A 3 kg electronics enclosure has to hang on the side of a steering housing. Design the adapter between them. One part must serve the left and the right of the rover, which are mirror images, so ten are needed a year.

Datum: the steering axis and the housing's underside. The housing is 240 wide and 128 high on that side, but only two ribs touch, 80 to 104 mm either side of the axis. Each has M8 threads 92 mm out, at heights 12, 56.5 and 101.

The enclosure is 180 wide, 220 high and 115 deep, shifted 10 mm outboard, and its flat back starts at height 64 and goes up. It is fixed from inside by four M5 screws, 70 apart across and at heights 80 and 116. It must lie flat on the adapter. Expect jolts of 3 g, and rain.

A flat plate is enough, because both neighbours have flat faces. It is laser-cut from 5 mm 5052 sheet, 208 x 125 mm, which spans both ribs and reaches past the upper M5 row.

The enclosure would cover the outboard rib's top thread, so the plate uses the lower two on each side. An M8 button head at height 56.5 ends at 63.5, half a millimetre below the enclosure. A plate that hangs on its screws sits half a millimetre low in its 9 mm holes and uses that gap up, so it is pushed up as far as it goes before the M8 screws are tightened.

The M5 screws come from inside the enclosure, so their threads are in the plate. Five millimetres gives them six turns, and no nut has to be held behind. A jolt pulls at the enclosure with 3 × 9.81 × 3 = 88 N, and tips it on its lower edge. The upper two screws are 52 mm above that edge. Even if all the mass sat at the top, 220 mm up, they would share only 88 × 220 / 52 = 372 N, and each thread holds several kilonewtons.

All holes go straight through. Turned over, the same plate puts the 10 mm shift on the other side.

CAD program (build123d, mm):

```python
"""Box plate, drawn lying flat: x runs outboard from the steering axis, y up from the housing's underside, z through the sheet."""

import math
from collections import namedtuple
from build123d import *

TRACK, AXLE_Z = 950, 300
COARSE = {3: 0.5, 4: 0.7, 5: 0.8, 6: 1, 8: 1.25, 10: 1.5}
CLEAR = {3: 3.4, 4: 4.5, 5: 5.5, 6: 6.6, 8: 9, 10: 11}
LEG_HALF = 117
LEG_TOP = 539
LEG_WALL = 8
BOX_END, SEAM, BOX_BOTTOM = -99, 80, 347
BOX_ROOF = 14
ARM_OUT, ARM_IN = 106, 145
ARM_FLOOR, BULKHEAD = 114, 100
BOSS_OUT = 6
BOSS_PITCH, BOSS_X, BOX_BOSS_Y, CORNER_IN = 78.3, 41, (410, 473), 5
PORT_Y, PORT_Z, VENT_Y = 481, 25, 500
TIE_X, TIE_Y, DOWEL_X = 98, (362, 520), 70
TOOTH_W = 7.2
MOTOR_Y, CHAIN_Z = 442.6, 134.5
HUB_END = CHAIN_Z + TOOTH_W / 2
SHAFT_END = HUB_END - 0.6
PLATE_T = 6
PLATE_SCREWS = (128, 84)
REDUCER_PCD = 70
REDUCER_SPACER = (84, 10)
WASHER_T = 5
CARRIER_FLANGE_T = 12
CARRIER_PCD = 124
RIM_FACE = -56
BOLT_PCD = 114.3
BOLT_ANGLE = 15
HUB_FLANGE_T = 12
FLANGE_EYE, FLANGE_EYE_PCD = 25, 102
HEAD_Z = 878
HEAD_FLAT = 105
HEAD_H = 106
RIB_OUT = 120
RIB_HOLE = 92
RIB_PITCH = 44.5
SIDE_HOLES_Z, END_HOLES_Z = 72, 56.5
BREATHER_Z, FILLER, RIB_SINK = 19, (27, 72), 10
LID_T = 10
LID_PCD = 172
SENSOR_LEAD_R = 76
LID_RECESS = (15, 4.6)
POCKET_Z = 12
RIB_BORE, RIB_BORE_R, RIB_BORE_DEPTH = 25, 114, 86  # the ribs are hollowed from below
STOP_PIN = 10
STOP_GROOVE = (11, 6)
NECK_GAP = 2
LOBE_CIRCLE = 64
NECK_FOOT = AXLE_Z + LEG_TOP - HEAD_Z
SHAFT_FLANGE_T = 14
SHAFT_PCD = 76
GEAR_PCD = 100
DRIVER_Z = 942
DRIVER_SHIFT = 10
BOX_PLATE, BOX_SCREWS_X, BOX_SCREWS_Z = (208, 125, 5), 35, (16, 52)
BOARD_HOLES = (110, 70)
CELL = 40
SLOT = 8.4
FRAME_Z = 950
BEAM_L = 920
RAIL_L = 1000
UNDER_X = 100
FRAME_BOTTOM = FRAME_Z - CELL
RAIL_X = TRACK / 2 - RIB_OUT - CELL / 2
BEAM_Y, CROSS_L = -RIB_OUT - CELL / 2, 2 * RAIL_X - CELL
RAIL_END = RAIL_L - RIB_OUT
CROSS_Y = (420, RAIL_END - CELL / 2)
CLAMP = (54, 150, 10)
STEM_T = 29
STEM_SCREWS = (35, 75)
POST_Y, POST_L, BAR_L = 285, 400, 1000
UPRIGHT = (75, 5)
UPRIGHT_Z = 642
UPRIGHT_SCREWS = 50
CRADLE_Z = 658
CRADLE_HALF = UNDER_X + CELL / 2
PANEL_T = 4
EARTH_POINTS = ((-172, -190), (172, -190))
Unit = namedtuple("Unit", "at size")  # flange-mounted devices: place on the panel; length, width, height
CONTROL_UNITS = {"Computer": Unit((-75, -45), (130, 100, 50)), "Satellite receiver": Unit((85, 45), (80, 60, 28)), "Radio receiver": Unit((95, -70), (50, 32, 16)),
                 "Inertial unit": Unit((90, -20), (40, 36, 22)), "Safety relay": Unit((-70, 45), (100, 23, 105)), "Bus terminals": Unit((-70, 84), (80, 24, 30))}
POWER_UNITS = {"Main fuse": Unit((10, 4), (70, 32, 32)), "Contactor": Unit((-115, -140), (56, 56, 64)), "Converter": Unit((20, -60), (128, 60, 25)),
               "Brake chopper": Unit((142, -125), (70, 50, 30)), "Charge fuse": Unit((140, -55), (40, 20, 22))}
POWER_BOARD_AT = (20, -150)
EAR = 6
TUBE = 60
TAIL_OVER = 30
HITCH_Y, HITCH_PITCH, HITCH_HOLE = 540, 120, 13  # an implement's fork takes the beam between two M12 bolts
TAIL_Y = CROSS_Y[0] - TAIL_OVER
X, Y, Z = Vector(1, 0, 0), Vector(0, 1, 0), Vector(0, 0, 1)
SIDES = (-1, 1)
Bore = namedtuple("Bore", "at way d depth kind pitch through counterbore countersink")


def tapped(points, way, d, depth, through=False, pitch=None, counterbore=None):
    return [Bore(Vector(p), way, d, depth, "tap", pitch or COARSE[d], through, counterbore, None) for p in points]


def drilled(points, way, d, depth, counterbore=None, countersink=None):
    return [Bore(Vector(p), way, d, depth, "drill", None, True, counterbore, countersink) for p in points]


def blind(points, way, d, depth):
    return [Bore(Vector(p), way, d, depth, "drill", None, False, None, None) for p in points]


def reamed(points, way, d, depth):
    return [Bore(Vector(p), way, d, depth, "ream", None, False, None, None) for p in points]


def pilot(bore):
    """Diameter and full-diameter depth of the drill that opens a hole."""
    d = {"tap": round(bore.d - (bore.pitch or 0) + 0.01, 1), "ream": bore.d - 0.2, "drill": bore.d}[bore.kind]
    return d, bore.depth + (0 if bore.through else 3 * bore.pitch if bore.kind == "tap" else 1)


def holes(bores):
    """Cuts the holes of a list from the part that is being built."""
    cutters = []
    for bore in bores:
        r, (core, deep) = bore.d / 2, pilot(bore)
        side = [(r, 0)]
        if bore.counterbore:
            side = [(bore.counterbore[0] / 2, 0), (bore.counterbore[0] / 2, bore.counterbore[1]), (r, bore.counterbore[1])]
        if bore.countersink:
            side = [(bore.countersink / 2, 0), (r, bore.countersink / 2 - r)]
        end = [(0, deep)] if bore.through else [(core / 2, bore.depth), (core / 2, deep), (0, deep + core / 2 * math.tan(math.radians(20)))]
        cutters.append(seat(bore.at, bore.way) * Solid.revolve(section((0, 0), *side, (r, bore.depth), *end), 360, Axis.Z))
    add(cutters, mode=Mode.SUBTRACT)


def circle(r, angles, z=0):
    return [(r * math.cos(math.radians(a)), r * math.sin(math.radians(a)), z) for a in angles]


def grid(w, h, z=0, y=0):
    return [(i * w / 2, y + j * h / 2, z) for i in SIDES for j in SIDES]


def seat(at, way, x=None):
    return Location(Plane(origin=at, x_dir=x, z_dir=way))


def section(*points):
    """Half the section of a round piece, from (radius, z) corners."""
    return Face(Wire.make_polygon([(r, 0, z) for r, z in points]))


DIAGONALS, SIXTHS = range(45, 360, 90), range(0, 360, 60)
TOP_BOSSES = [((s * BOSS_X, LEG_TOP + BOSS_OUT), 90) for s in SIDES]
ARM_BOSSES = [((s * (LEG_HALF + BOSS_OUT), k * BOSS_PITCH), 90 - 90 * s) for s in SIDES for k in range(1, 7)] + TOP_BOSSES
FOOT_BOSSES = [(circle(LEG_HALF + BOSS_OUT, [a])[0][:2], a) for a in range(180, 361, 30)]
BOX_BOSSES = ([((s * (LEG_HALF + BOSS_OUT), y), 90 - 90 * s) for s in SIDES for y in BOX_BOSS_Y] + TOP_BOSSES
              + [((s * BOSS_X, BOX_BOTTOM - BOSS_OUT), 270) for s in SIDES])
TOP_CORNERS = [(s * (LEG_HALF - CORNER_IN), LEG_TOP - CORNER_IN) for s in SIDES]
ARM_SCREWS = [p for p, _ in ARM_BOSSES + FOOT_BOSSES] + TOP_CORNERS
BOX_SCREWS = [p for p, _ in BOX_BOSSES] + TOP_CORNERS + [(s * (LEG_HALF - CORNER_IN), BOX_BOTTOM + CORNER_IN) for s in SIDES]
TIES = [(s * TIE_X, y) for s in SIDES for y in TIE_Y]
SEAM_DOWELS = [(s * DOWEL_X, LEG_TOP - BOX_ROOF / 2, SEAM) for s in SIDES]
NECK_SCREWS = (0, 45, 135, 180, 225, 315)
PORTS = {s: tapped([(s * LEG_HALF, PORT_Y, k * PORT_Z) for k in SIDES], -s * X, 20, LEG_WALL + 1, True, 1.5)
         + tapped([(s * LEG_HALF, VENT_Y, 0)], -s * X, 12, 25, True, 1.5) for s in SIDES}
BREATHER, FILLER_PORTS = (-HEAD_FLAT, 0, BREATHER_Z), [(s * FILLER[0], -HEAD_FLAT, FILLER[1]) for s in SIDES]
RIB_HOLES = [bore._replace(countersink=RIB_SINK) for s in SIDES for k in SIDES for n in (-1, 0, 1) for bore in
             tapped([(s * RIB_OUT, k * RIB_HOLE, SIDE_HOLES_Z + n * RIB_PITCH)], -s * X, 8, 17)
             + tapped([(k * RIB_HOLE, s * RIB_OUT, END_HOLES_Z + n * RIB_PITCH)], -s * Y, 8, 17)]
UNDER_Y = BEAM_Y - CELL / 2
CORES = [k * CELL / 2 for k in SIDES]


def core_threads(*ends):
    """The two cores of a 40 x 80 profile, tapped at the ends given as (z, way)."""
    return [bore for z, way in ends for bore in tapped([(0, c, z) for c in CORES], way, 8, 24, True)]


def ears(unit):
    return [(unit.at[0] + s * (unit.size[0] / 2 + EAR), unit.at[1], PANEL_T) for s in SIDES]


HOLES = {
    "Chain arm": tapped([(*p, ARM_IN) for p in ARM_SCREWS], -Z, 4, 11) + drilled([(*p, ARM_FLOOR) for p in TIES], -Z, CLEAR[10], ARM_FLOOR - SEAM)
    + tapped(grid(*PLATE_SCREWS, ARM_FLOOR, MOTOR_Y), -Z, 8, ARM_FLOOR - BULKHEAD, True)
    + drilled(circle(CARRIER_PCD / 2, SIXTHS, ARM_FLOOR), -Z, CLEAR[8], ARM_FLOOR - ARM_OUT) + reamed(SEAM_DOWELS, Z, 6, 11),
    "Motor box": tapped([(*p, BOX_END) for p in BOX_SCREWS], Z, 4, 11) + tapped([(*p, SEAM) for p in TIES], -Z, 10, 24) + reamed(SEAM_DOWELS, -Z, 6, 10)
    + tapped([(y, LEG_TOP, x) for x, y, _ in circle(LOBE_CIRCLE, NECK_SCREWS)], -Y, 8, BOX_ROOF, True)
    + reamed([(s * LOBE_CIRCLE, LEG_TOP, 0) for s in SIDES], -Y, 8, 9) + PORTS[-1] + PORTS[1],
    "Motor plate": drilled(circle(REDUCER_PCD / 2, DIAGONALS, PLATE_T), -Z, CLEAR[6], PLATE_T, countersink=13.6),
    "Gearbox spacer": drilled(circle(REDUCER_PCD / 2, DIAGONALS, REDUCER_SPACER[1]), -Z, CLEAR[6], REDUCER_SPACER[1]),
    "Hub carrier": tapped(circle(CARRIER_PCD / 2, SIXTHS, ARM_OUT), -Z, 8, CARRIER_FLANGE_T, True),
    "Axle": tapped(circle(BOLT_PCD / 2, range(BOLT_ANGLE, 360, 90), RIM_FACE), Z, 12, HUB_FLANGE_T, True, 1.5) + tapped([(0, 0, SHAFT_END)], -Z, 6, 16)
    + drilled(circle(FLANGE_EYE_PCD / 2, range(BOLT_ANGLE + 45, 360, 90), RIM_FACE), Z, FLANGE_EYE, HUB_FLANGE_T),
    "End washer": drilled([(0, 0, WASHER_T)], -Z, CLEAR[6], WASHER_T, countersink=13.6),
    "Neck": drilled(circle(LOBE_CIRCLE, NECK_SCREWS, -NECK_GAP), -Z, CLEAR[8], -NECK_GAP - NECK_FOOT, counterbore=(14, 9))
    + drilled(circle(SHAFT_PCD / 2, range(30, 360, 60), NECK_FOOT), Z, CLEAR[8], -NECK_GAP - SHAFT_FLANGE_T - NECK_FOOT, counterbore=(14, 10))
    + reamed([(0, LOBE_CIRCLE, -NECK_GAP)], -Z, STOP_PIN, 13.5) + reamed([(0, -LOBE_CIRCLE, NECK_FOOT)], Z, 8, 12),
    "Steering shaft": tapped(circle(SHAFT_PCD / 2, range(30, 360, 60), -NECK_GAP - SHAFT_FLANGE_T), Z, 8, SHAFT_FLANGE_T, True),
    "Steering housing": RIB_HOLES + tapped(circle(LID_PCD / 2, DIAGONALS, HEAD_H - LID_T), -Z, 8, 18) + tapped([(0, LOBE_CIRCLE, 0)], Z, 12, POCKET_Z, True, 1, (13, STOP_GROOVE[1]))
    + blind(circle(RIB_BORE_R, DIAGONALS), Z, RIB_BORE, RIB_BORE_DEPTH) + tapped([BREATHER], X, 12, 11, True, 1.5) + tapped(FILLER_PORTS, Y, 12, 17, True, 1.5),
    "Gearbox lid": drilled(circle(GEAR_PCD / 2, range(0, 360, 90), LID_T), -Z, CLEAR[10], LID_T) + tapped([(0, SENSOR_LEAD_R, LID_T)], -Z, 16, LID_T, True, 1.5)
    + drilled(circle(LID_PCD / 2, DIAGONALS, LID_T), -Z, CLEAR[8], LID_T, counterbore=LID_RECESS),
    "Box plate": tapped([(DRIVER_SHIFT + s * BOX_SCREWS_X, DRIVER_Z - HEAD_Z + z, BOX_PLATE[2]) for s in SIDES for z in BOX_SCREWS_Z], -Z, 5, BOX_PLATE[2], True),
    "Clamp plate": drilled([(0, CLAMP[2] / 2, s * RIB_PITCH) for s in SIDES], -Y, CLEAR[8], CLAMP[2]),
    "Corner clamp": drilled([(x, c, STEM_T) for x in STEM_SCREWS for c in CORES], -Z, CLEAR[8], STEM_T)
    + drilled([(CLAMP[2], s * RIB_PITCH, RIB_OUT - RIB_HOLE) for s in SIDES], -X, CLEAR[8], CLAMP[2]),
    # Profiles run along z from 0; the 7 mm holes let a key reach the core screws.
    "Front beam": drilled([(CELL / 2, c, BEAM_L / 2 + s * RAIL_X) for s in SIDES for c in CORES], -X, 7, CELL),
    "Side rail": core_threads((0, Z)) + drilled([(CELL / 2, c, y + RIB_OUT) for y in CROSS_Y for c in CORES], -X, 7, CELL)
    + drilled([(0, CELL, POST_Y + RIB_OUT + c) for c in CORES], -Y, 7, 2 * CELL),
    "Cross rail": core_threads((0, Z), (CROSS_L, -Z)),
    "Gantry post": core_threads((0, Z), (POST_L, -Z)),
    "Gantry bar": drilled([(CELL / 2, c, BAR_L / 2 + s * RAIL_X) for s in SIDES for c in CORES], -X, 7, CELL),
    "Under rail": drilled([(0, -CELL / 2, y - UNDER_Y) for y in (BEAM_Y, CROSS_Y[0])], Y, SLOT, CELL),
    "Cradle upright": drilled([(s * UPRIGHT_SCREWS / 2, UPRIGHT[1] / 2, CRADLE_Z - UPRIGHT_Z) for s in SIDES], -Y, CLEAR[6], UPRIGHT[1], countersink=13.6)
    + drilled([(s * UPRIGHT_SCREWS / 2, UPRIGHT[1] / 2, FRAME_BOTTOM - CELL / 2 - UPRIGHT_Z) for s in SIDES], -Y, CLEAR[8], UPRIGHT[1]),
    "Cradle bar": [bore for s in SIDES for bore in tapped([(k * UPRIGHT_SCREWS / 2, 0, s * CRADLE_HALF) for k in SIDES], -s * Z, 6, 17)],
    "Tail beam": drilled([(TUBE / 2, 0, HITCH_Y + s * HITCH_PITCH / 2 - TAIL_Y) for s in SIDES], -X, HITCH_HOLE, TUBE),
    "Control panel": tapped([p for unit in CONTROL_UNITS.values() for p in ears(unit)], -Z, 4, PANEL_T, True),
    "Power panel": tapped([p for unit in POWER_UNITS.values() for p in ears(unit)] + [(*p, PANEL_T) for p in EARTH_POINTS], -Z, 4, PANEL_T, True)
    + tapped([(POWER_BOARD_AT[0] + x, POWER_BOARD_AT[1] + y, PANEL_T) for x, y, _ in grid(*BOARD_HOLES)], -Z, 3, PANEL_T, True),
}
BOX_PLATE_SCREWS = [(s * RIB_HOLE, END_HOLES_Z - k * RIB_PITCH) for s in SIDES for k in (0, 1)]
size = BOX_PLATE[:2]
thickness = BOX_PLATE[2]
corner = 5
cuts = {CLEAR[8]: BOX_PLATE_SCREWS}
bores = HOLES["Box plate"]
middle = (0, BOX_PLATE[1] / 2)

with BuildPart() as plate:
    with BuildSketch():
        with Locations(middle):
            RectangleRounded(*size, corner)
        for d, points in cuts.items():
            with Locations(*[p[:2] for p in points]):
                Circle(d / 2, mode=Mode.SUBTRACT)
    extrude(amount=thickness)
    if bores:
        holes(bores)

result = plate.part
```
